This timing pulley takes 5.7 N m from a motor shaft to a half-inch belt (12.7 mm) of L pitch, 9.525 mm, with 14 teeth to ISO 5294. From the belt's centre plane, the 16 h6 shaft ends 10.5 mm in front and steps up 26.5 mm behind; a bracket stands 19.5 mm behind. The shaft's key is 5 mm wide, its top 10 mm from the axis, and runs from the shaft's end to 14.5 mm behind the plane. A separate guide disc 1.5 mm thick with a 33.25 mm bore must be fixed at each side of the belt. The pulley has to come off in the field with hand tools, and 3,000 a year are needed.

Toothed bar in 6061-T6 brings the 14 grooves ready made; sawing, turning, broaching and tapping do the rest, and the part stays light on the shaft. The grooves follow ISO 5294, rounded at 1.17 mm at the tooth tips and 1.19 mm at the foot, and the bar must have the same. Corners all rounded at 0.5 mm would have less than half of that, and tooth tips that sharp wear the belt.

The toothed face is 14 mm wide, 1.3 mm more than the belt. At each end a 33 mm neck takes the guide disc, and a lip 0.5 mm long is rolled out to 34.6 mm to hold it, with no screws. The whole pulley is 18 mm long and stays clear of the bracket.

The bore is 16.02 mm, a sliding fit, so no hammer is needed. At the peak the key sees 5.7 / 0.008 = 713 N, about 21 MPa on its flank. Two M5 set screws, one on the key and one four grooves round, stop the pulley from creeping along. They enter through groove floors and sit sunk below the belt.

The model, in build123d:

```python
"""Pulley. Each end's lip is rolled over its flange."""

import math
from build123d import *

LEAD_IN = 0.5
SHAFT_D = 16
KEY_W = 5
GROOVES = 14
PULLEY_D = 41.7
PULLEY_FACE = 14
GROOVE_FLOOR_W = 3.05
GROOVE_H = 2.67
GROOVE_FLANK = 20
GROOVE_TIP_R = 1.17  # ISO 5294, section L: at the tooth tips
GROOVE_FOOT_R = 1.19  # and at the foot of the grooves
PULLEY_L = 18
PULLEY_NECK_D = 33
STAKE_D = 34.6
PULLEY_PLAY = 0.02
KEYWAY_TO = 10.3
SET_ANGLES = (0, -4 * 360 / GROOVES)
RIM_T = 1.5


def tan(angle):
    return math.tan(math.radians(angle))


def half_section(points):
    """A turned outline from (radius, z) points; a third number rounds that corner."""
    with BuildSketch(Plane.XZ) as section:
        Polygon(*[p[:2] for p in points], align=None)
        for r, z, corner in (p for p in points if len(p) == 3):
            fillet(section.vertices().sort_by_distance((r, z, 0))[0], corner)
    return section.sketch


def mirrored(points):
    return [(x, -y) for x, y in points[::-1]]


def pulley_section():
    floor, mouth = PULLEY_D / 2 - GROOVE_H, GROOVE_FLOOR_W / 2 + (GROOVE_H + 1) * tan(GROOVE_FLANK)
    with BuildSketch() as section:
        Circle(PULLEY_D / 2)
        with PolarLocations(0, GROOVES):
            Polygon((floor, -GROOVE_FLOOR_W / 2), (PULLEY_D / 2 + 1, -mouth), (PULLEY_D / 2 + 1, mouth), (floor, GROOVE_FLOOR_W / 2), align=None, mode=Mode.SUBTRACT)
        fillet(section.vertices().filter_by(lambda v: math.hypot(v.X, v.Y) > PULLEY_D / 2 - 0.1), GROOVE_TIP_R)
        fillet(section.vertices().filter_by(lambda v: math.hypot(v.X, v.Y) < floor + 0.1), GROOVE_FOOT_R)
    return section.sketch


PULLEY_BORE_R = (SHAFT_D + PULLEY_PLAY) / 2
PULLEY_END = [(PULLEY_D, PULLEY_FACE / 2), (PULLEY_NECK_D / 2, PULLEY_FACE / 2), (PULLEY_NECK_D / 2, PULLEY_FACE / 2 + RIM_T), (STAKE_D / 2, PULLEY_FACE / 2 + RIM_T),
              (STAKE_D / 2, PULLEY_L / 2), (PULLEY_BORE_R + LEAD_IN, PULLEY_L / 2), (PULLEY_BORE_R, PULLEY_L / 2 - LEAD_IN)]
end = PULLEY_END

with BuildPart() as pulley:
    extrude(pulley_section(), PULLEY_L, both=True)
    revolve(half_section(end + mirrored(end)), Axis.Z, mode=Mode.INTERSECT)
    Box(KEYWAY_TO, KEY_W, 2 * PULLEY_L, align=(Align.MIN, Align.CENTER, Align.CENTER), mode=Mode.SUBTRACT)
    for angle in SET_ANGLES:  # M5
        with BuildSketch(Plane.YZ.rotated((0, 0, angle))):
            Circle(5 / 2)
        extrude(amount=PULLEY_D, mode=Mode.SUBTRACT)

result = pulley.part
```
